The can holds two flat electrode rolls and their electrolyte in a sealed 3.2 V storage cell. Heights are from its underside.

- Lid: aluminium 3003, 71.3 x 173.6 mm with 3.2 mm corners. It rests on the rim at 201.4 mm, flush with the sides, and closes the can for good. A step under it, 69.54 x 171.84 mm and 1 mm deep, drops inside.
- Contents: 67.7 x 170.4 mm, and 198.9 mm high below the step, with 0.5 mm of play in height. That height includes the flat spacer they stand on, 65.5 x 168 mm.
- Packs clamp the large faces with 3 to 5 kN.
- In abuse, gas can reach 0.8 MPa before the lid's vent opens.
- Up to 10 W leaves through the floor to a cold plate.
- Ten years without a leak of carbonate electrolyte, and no service.
- 2,000,000 a year; cost matters greatly.

The can must stay tight for ten years, so I give it no seam of its own. A tube with a welded floor would add about 484 mm of weld under the electrolyte. At two million a year, a transfer press pays for itself.

I draw it from 1 mm aluminium 3003, which welds to the lid. The floor keeps that thickness. The walls are ironed to 0.8 mm, which leaves an opening of 69.7 x 172 mm and 0.08 mm a side round the lid's step. Left at 1 mm, they would leave 69.3 mm, and the step would not enter.

Drawing needs round corners, 3.2 mm outside to match the lid. The heel is 2.8 mm outside and 2 mm inside. That leaves 172 - 4 = 168 mm of flat floor, just enough for the spacer.

At 0.8 MPa the gas pushes each large face with 0.8 x 172 x 200 = 27.5 kN. Such thin walls will bulge, so a burst test between end plates must show that they hold.

The model, in OpenSCAD:

```openscad
// Can. Seamless: no weld lies under the electrolyte.

$fn = 96;

WIDTH = 71.7;
LENGTH = 174.2;
HEIGHT = 204.5;
FILM = 0.1;
PATCH_T = 0.3;
FLOOR = 1;  // the floor keeps the strip's thickness, the walls are ironed
WALL = 0.8;
CORNER_R = 3.2;
HEEL_R = 2.8;
CAN_W = WIDTH - 4 * FILM;
CAN_L = LENGTH - 6 * FILM;
LID_T = 3.5;  // the lid's thickness, its step included
STEP_H = 1;
CAN_FOOT = 2 * FILM;
LID_TOP = HEIGHT - PATCH_T - FILM;
LID_UNDER = LID_TOP - LID_T;
CAN_H = LID_UNDER + STEP_H - CAN_FOOT;

// An upright post of radius r, its bottom edge rounded by heel.
module corner_post(r, heel, h) {
    rotate_extrude()
        polygon([
            [0, 0],
            for (a = [-90 : 360 / $fn : 0])
                [r - heel + heel * cos(a), heel + heel * sin(a)],
            [r, h],
            [0, h]
        ]);
}

// The can's outside as a solid, or a form that lies inset within it.
module can_form(inset, top) {
    x = CAN_W / 2 - CORNER_R;
    y = CAN_L / 2 - CORNER_R;
    hull()
        for (sx = [-1, 1], sy = [-1, 1])
            translate([sx * x, sy * y, inset])
                corner_post(CORNER_R - inset, HEEL_R - inset, top - inset);
}

difference() {
    can_form(0, CAN_H);
    translate([0, 0, FLOOR - WALL])
        can_form(WALL, CAN_H);
}
```
